This tube guides the sliding stem of a rifle sight. All heights are from its foot.

It is pressed into a 5.7 mm bore, 6 mm deep, in a thin-walled post. The 3.96 mm stem slides inside by 10.5 mm and must not turn. A key on the stem's front, 2.01 mm wide, 5 mm long and round-ended, reaches out through the tube to a thread; its middle is at 9.3 with the stem down. The key is also the upper stop. Round the tube, from 6.3 to 26.8, turns a sleeve with a 5.8 mm bore. Its lock screw, with a 0.8 mm point, bears at 24.0 from any side.

The stem's top scale mark is at 27.8 when down and is read against the tube's top. A 1.4 mm wide tail on the stem's front dips 0.5 mm below that level.

Load: 50 N across the stem, 43.6 above the foot when raised. Oiled, outdoors. Quantity: 400 a year.

Everything here hangs on a straight bore and a true outside, so the tube is turned and reamed in one chucking from free-cutting steel, then slotted and ground outside.

It is 27.8 mm long, so its top is the scale's pointer. The bore is 4.0 mm. The outside, 5.715 mm, gives 0.015 mm of interference, light enough for the thin post. The bore is opened to 4.1 mm over the pressed 6 mm, so the squeeze cannot grip the stem. A small lead-in starts the press.

The slot is 2.05 mm wide and closed at both ends, from 6.6 to 22.3. Its upper end stops the key exactly at 10.5 mm of travel. The screw's point stays 1.3 mm above it, on an unbroken ring.

The slotted section is the weak one: 50 N at 36 mm gives 1,800 N mm, and 1,800 × 3.05 / 28 = about 200 MPa, which drawn bar bears.

The top is coned to 4.6 mm, and a round notch in front clears the tail.

The model, in FreeCAD:

```python
"""Guide tube."""

import FreeCAD as App
import Part
from FreeCAD import Vector

PLAY = 0.05
SOCKET_FLOOR = 12.5
WASHER_GAP = 0.3
TUBE_SEAT, TUBE_Z = 5.7, 6.5  # pressed in, as no tool reaches round it into the socket
TUBE_D, TUBE_BORE, TUBE_L = TUBE_SEAT + 0.015, 4, 27.8  # a light press fit, H6/r5, for the thin waist
TUBE_TOP_D, TUBE_CONE = 4.6, 1
RELIEF_D, RELIEF_L, LEAD_IN = 4.1, SOCKET_FLOOR - TUBE_Z, 0.2  # the pressed length stays clear of the stem
TRAVEL = 10.5  # the slot is closed: its end stops the rack, and the lock screw bears on the whole ring above it
SLEEVE_Z = SOCKET_FLOOR + WASHER_GAP
PITCH = 1
KEYSEAT_W = 2
RACK_TEETH = 5
RACK_Z = SLEEVE_Z - TUBE_Z + 3 * PITCH
RACK_L = RACK_TEETH * PITCH
SLOT_W, SLOT_SPARE = KEYSEAT_W + PLAY, 0.2
SLOT_L, SLOT_Z = RACK_L + TRAVEL + SLOT_SPARE, RACK_Z + (TRAVEL - SLOT_SPARE) / 2

profile = Part.makePolygon([
    Vector(x, 0, z)
    for x, z in [
        (RELIEF_D / 2, 0), (TUBE_D / 2 - LEAD_IN, 0), (TUBE_D / 2, 2 * LEAD_IN), (TUBE_D / 2, TUBE_L - TUBE_CONE),
        (TUBE_TOP_D / 2, TUBE_L), (TUBE_BORE / 2, TUBE_L), (TUBE_BORE / 2, RELIEF_L), (RELIEF_D / 2, RELIEF_L),
        (RELIEF_D / 2, 0),
    ]
])
tube = Part.Face(profile).revolve(Vector(0, 0, 0), Vector(0, 0, 1), 360)

r = SLOT_W / 2
bottom, top = SLOT_Z - SLOT_L / 2, SLOT_Z + SLOT_L / 2
outline = Part.Wire([
    Part.LineSegment(Vector(0, r, bottom + r), Vector(0, r, top - r)).toShape(),
    Part.Arc(Vector(0, r, top - r), Vector(0, 0, top), Vector(0, -r, top - r)).toShape(),
    Part.LineSegment(Vector(0, -r, top - r), Vector(0, -r, bottom + r)).toShape(),
    Part.Arc(Vector(0, -r, bottom + r), Vector(0, 0, bottom), Vector(0, r, bottom + r)).toShape(),
])
slot = Part.Face(outline).extrude(Vector(TUBE_D, 0, 0))
notch = Part.makeCylinder(SLOT_W / 2, TUBE_D, Vector(0, 0, TUBE_L), Vector(1, 0, 0))  # room for the leaf's tail

result = tube.cut(slot).cut(notch)
Part.show(result)
```
